- One-way valve in the floor of a pool robot's debris tray. It stays shut while the pump sucks and lets the water out when the robot is lifted.
- Datum: the tray's underside, on the drain's centre.
- Drain: openings between 5 and 21 mm radius, divided by six bars 2.5 mm wide, with a 5 mm hole in the middle.
- Above the grid lies a loose 48 mm mesh disc with a 5 mm hole, its top 2.5 mm above the datum. It has to be held down.
- The pool floor is 14 mm below, and domed drain covers up to 8 mm high pass underneath.
- Opening load: about 100 mm of water, or 1 N on the openings.
- Chlorinated or salt water, sand; hosed clean by the owner.
- 100,000 a year.

Only 1 N opens it, so a hinged plate with a spring would be fussy. An umbrella of soft silicone is seal, hinge and spring in one piece. Its disc is 48 mm across and 0.8 mm thick. It laps the openings by 3 mm all round; suction pulls it flat against the tray, and water from above bends the rim down.

The 5 mm stem fills the middle hole. A 7.4 mm head above it snaps over the mesh disc, so the valve also fastens the mesh, with no screw to rust or lose. The head narrows to a 3 mm tip that starts it through the hole.

Under the disc the stem ends in a 1 mm boss. The lowest point is then 12.2 mm above the pool floor, clear of an 8 mm cover. The valve is pressed in a simple mould parted at the rim, and the soft head pulls out of its undercut.

The part in CadQuery (millimetres):

```python
"""Drain valve. An umbrella under a drain: the suction holds it shut, and the water in a lifted robot bends it down. Its head holds the mesh. The origin is on the tray's underside"""

import cadquery as cq

WALL = 2.5
LEAD_IN = 0.4
DRAIN_D = 48
VALVE_THICK, VALVE_STEM, VALVE_HEAD = 0.8, 5, (7.4, 3)

stem, (head, rise) = VALVE_STEM / 2, VALVE_HEAD
valve = (
    cq.Workplane("XZ")
    .polyline([
        (0, -VALVE_THICK - 1),
        (stem, -VALVE_THICK - 1),
        (stem + 2, -VALVE_THICK),
        (DRAIN_D / 2, -VALVE_THICK),
        (DRAIN_D / 2, 0),
        (stem, 0),
        (stem, WALL),
        (head / 2, WALL),
        (head / 2, WALL + LEAD_IN),
        (stem - 1, WALL + rise),
        (0, WALL + rise),
    ])
    .close()
    .revolve(360, (0, 0, 0), (0, 1, 0))
)

result = valve
```
